Design the first bone of a robot finger. Measure from the knuckle axis: x toward the grip side, y along the axis, z up the finger, in mm.

At the knuckle it straddles a bracket whose bush flanges end at y = ±4.75, and it turns with a 4 mm axle. At z = 28.5 the next bone turns with a 3 mm axle, its ears' inner faces at y = ±5.15. Between those ears sits a spring, 5.8 across and 5.4 long, and one of its legs needs a ledge to push on.

A link 1.5 mm thick crosses inside, from a fixed pin 7 mm in front of the knuckle to a point on the next bone, 6.1 mm from the upper axis and behind it. A 5 mm wide crank pushes up from below at z = 4.3, between x = -6.1 and -3.4. It closes the finger and holds it against 75 N on the grip side at z = 18. A bonded pad, 1.3 mm thick, covers the front from z = 13. Fingers stand about 17.7 mm apart. Each bends at the knuckle from 5° backward to 80° forward, and stops open where the bone's lower back, below z = 5, lands on the bracket. We build 8,000 a year.

With a link crossing from front to back, this bone is mostly hollow. In A380 it can be die-cast without slides if every pocket opens to the front or back. The front core forms the window, spring ledge and upper fork. The back core forms the link's way, and the two pass each other under a cross band from z = 9.6 to 13, which ties the sides together.

The outside is 14 mm wide and 12.4 mm deep. The lower ears start at y = ±4.9 and are faced at ±6.6. Their 3.97 mm bores grip a 3.985 mm axle, so it turns with the bone. The upper fork takes flanged bushes in 4 mm seats, and pivots are reamed in line.

The heel at z = 4.3 is left solid for the crank. The load gives 75 × 18 = 1,350 N mm, so about 284 N at a 4.75 mm arm. On 2.7 × 5 mm that is 21 MPa, low for the alloy.

The model, in CadQuery:

```python
"""Base segment. The first bone of a finger, with the heel that the crank pushes."""

import math
import cadquery as cq

DRAFT = 1.0
SLOPE = math.tan(math.radians(DRAFT))
CORE_DRAFT = 3  # in windows, where a die's core shuts on its cavity
FAR = 60
BASE_L = 28.5
HEEL_Z = 4.3
KNUCKLE_PIN, MIDDLE_PIN, PIN_HALF = 4, 3, 6.6
AXLE_SEAT = -0.03
KNUCKLE_EAR, MIDDLE_EAR, KNUCKLE_GAP, MIDDLE_GAP = 4.7, 3.3, 4.9, 5.15
BUSH_WALL = 0.5
BUSH_FLANGE = 0.4
END_PLAY = 0.15
SLOT_HALF = 1
FORK_HALF = 2.9
WINDOW_Z = 9.6
BAND_Z = 13
NOTCH_Z = 20.1
LEDGE_X = 1.6
PAD_BED_X = 4.3
BASE_SKIN = [(-6, 7, -6.8, 5.6, 4, 0), (12, 7, -6.8, 5.6, 4, 0), (34, 6.9, -6.7, 5.5, 4, 0)]
BASE_SIDE = [(-9, 6.6), (-KNUCKLE_EAR, 3.2), (-KNUCKLE_EAR + 0.1, -KNUCKLE_EAR), (KNUCKLE_EAR - 0.3, -KNUCKLE_EAR), (5.9, 9), (9, 10), (9, 16.3), (2.6, 24.8), (0, 27.7), (-9, 27.2)]
BASE_SHOULDER = [(-9, 27.3), (-5.6, 27.2), (-2, 24.9), (2.6, 24.7), (9, 24.5), (9, 36), (-9, 36)]
BASE_PAD = [(0.9, BAND_Z), (10, BAND_Z - 0.3), (10, 27), (0.3, 27)]
PAD_BED = [(-1, -5.85), (PAD_BED_X, -5.7), (PAD_BED_X, 5.7), (-1, 5.85)]


def across(corners, half=FAR):
    """A prism along Y through corners (x, z)."""
    return cq.Workplane("XZ", origin=(0, half, 0)).polyline(corners).close().extrude(2 * half)


def upright(corners):
    return cq.Workplane("XY", origin=(0, 0, -FAR)).polyline(corners).close().extrude(2 * FAR)


def drafted(x0, x1, y0, y1, z0, z1, grow=1, datum=0, end_draft=DRAFT):
    """A block with draft along X: it has these sizes at x = datum and widens toward +X (grow = -1: narrows)."""
    d0, d1 = (2 * grow * SLOPE * (x - datum) for x in (x0, x1))
    ends = end_draft / DRAFT
    return (
        cq.Workplane("YZ", origin=(x0, (y0 + y1) / 2, (z0 + z1) / 2))
        .rect(y1 - y0 + d0, z1 - z0 + d0 * ends)
        .workplane(offset=x1 - x0)
        .rect(y1 - y0 + d1, z1 - z0 + d1 * ends)
        .loft(ruled=True)
    )


def peg(p, d, y0, y1):
    """A cylinder along Y through p = (x, z)."""
    return cq.Workplane("XZ", origin=(p[0], y1, p[1])).circle(d / 2).extrude(y1 - y0)


def cross_hole(p, d, half):
    return peg(p, d, -half, half)


def bush_seats(p, pin, gap, face_d):
    """The bore for two flanged bushes that run between ears at +-gap, and the faces under their flanges."""
    y = gap - END_PLAY - BUSH_FLANGE
    return [*spot_faces(p, face_d, y), cross_hole(p, pin + 2 * BUSH_WALL, y + 0.8)]


def spot_faces(p, d, y, depth=1):
    return [peg(p, d, -y - depth, -y), peg(p, d, y, y + depth)]


def even(rows, count, sizes):
    """Rows at even steps, on curves that pass through the given ones and never overshoot them."""
    steps = [math.hypot(b[0] - a[0], max(abs(v - u) for u, v in zip(a[1:sizes], b[1:sizes]))) for a, b in zip(rows, rows[1:])]
    rates = [[(v - u) / h for u, v in zip(a, b)] for a, b, h in zip(rows, rows[1:], steps)]
    slopes = [rates[0], *([2 * p * q / (p + q) if p * q > 0 else 0 for p, q in zip(a, b)] for a, b in zip(rates, rates[1:])), rates[-1]]
    out = []
    for i in range(count):
        s, k = i * sum(steps) / (count - 1), 0
        while k < len(steps) - 1 and s > steps[k]:
            s, k = s - steps[k], k + 1
        t, h = s / steps[k], steps[k]
        out.append([(1 + 2 * t) * (1 - t) ** 2 * a + t * (1 - t) ** 2 * h * p + t * t * (3 - 2 * t) * b + t * t * (t - 1) * h * q
                    for a, b, p, q in zip(rows[k], rows[k + 1], slopes[k], slopes[k + 1])])
    return out


def arch(z, half, foot, crown, full, spans=12, slope=1.5 * SLOPE):
    """Half a section: from +half over the crown to -half, leaning in from its foot by the draft."""
    high = crown - foot
    lean = slope * abs(high)
    turns = [k * math.pi / 400 for k in range(401)]
    rise = [math.sin(t) ** (2 / full) if 0 < k < 400 else 0 for k, t in enumerate(turns)]
    fine = [(foot + high * r, (half - lean * r) * math.copysign(abs(math.cos(t)) ** (2 / full), math.cos(t))) for t, r in zip(turns, rise)]
    run = [0]
    for a, b in zip(fine, fine[1:]):
        run.append(run[-1] + math.dist(a, b))
    points, i = [fine[0]], 0
    for k in range(1, spans):
        s = run[-1] * k / spans
        while run[i + 1] <= s:
            i += 1
        t = (s - run[i]) / (run[i + 1] - run[i])
        points.append([a + (b - a) * t for a, b in zip(fine[i], fine[i + 1])])
    points.append(fine[-1])
    ends = [cq.Vector(s * high, -lean, 0).normalized() * (run[-1] / spans) for s in (1, -1)]
    return cq.Edge.makeSpline([cq.Vector(u, v, z) for u, v in points], tangents=ends, parameters=list(range(spans + 1)), scale=False)


def limb(rows):
    """The skin of a finger segment."""
    sections = [cq.Wire.assembleEdges([arch(z, half, mid, x, full) for x in (palm, back)])
                for z, half, back, palm, full, mid in even(rows, 3 * len(rows) - 3, 4)]
    return cq.Workplane(obj=cq.Solid.makeLoft(sections))


def pad_zone():
    bed = upright(PAD_BED).edges("|Z and >X").fillet(2.8)
    corner = cq.selectors.NearestToPointSelector((0.9, 0, BAND_Z))
    return across(BASE_PAD).edges(corner).fillet(1).cut(bed)


BASE_SEGMENT_HOLES = [*spot_faces((0, 0), 5.5, PIN_HALF), cross_hole((0, 0), KNUCKLE_PIN + AXLE_SEAT, 7.5),
                      *bush_seats((0, BASE_L), MIDDLE_PIN, MIDDLE_GAP, 6.9)]


def base_shoulders():
    """Room for the middle segment's ears."""
    return across(BASE_SHOULDER, 12).cut(drafted(-12, 12, 0.35 - MIDDLE_GAP, MIDDLE_GAP - 0.35, 0, FAR, -1))


def base_pockets():
    """Window, link slot, spring ledge and the fork at the middle joint, all open toward the pad."""
    return [drafted(-1.5, 12, -KNUCKLE_GAP, KNUCKLE_GAP, -12, WINDOW_Z, end_draft=CORE_DRAFT),
            drafted(-5.6, 12, -SLOT_HALF, SLOT_HALF, BAND_Z + 0.4, NOTCH_Z + 1, end_draft=CORE_DRAFT),
            drafted(LEDGE_X, 12, -FORK_HALF, FORK_HALF, BAND_Z + 0.4, NOTCH_Z + 1, end_draft=CORE_DRAFT),
            drafted(-12, 12, -FORK_HALF, FORK_HALF, NOTCH_Z, 40)]


def base_slot():
    # The link's way under the band is open toward the back, for the die's core
    return drafted(-12, PAD_BED_X, -1.55, 1.55, WINDOW_Z - 0.25, BAND_Z + 0.65, -1, -4, CORE_DRAFT)


def knuckle_gap():
    """Between the ears, up to the heel."""
    return drafted(-12, 12, -KNUCKLE_GAP, KNUCKLE_GAP, -12, HEEL_Z)


def base_profile():
    heel = across(BASE_SIDE).edges("|Y and <Z").fillet(4.5)
    return heel.union(peg((0, BASE_L), 2 * MIDDLE_EAR, -FAR, FAR))


segment = limb(BASE_SKIN).intersect(base_profile()).cut(base_shoulders())
for pocket in (knuckle_gap(), *base_pockets(), base_slot(), pad_zone()):
    segment = segment.cut(pocket)
for hole in BASE_SEGMENT_HOLES:
    segment = segment.cut(hole)

result = segment
```
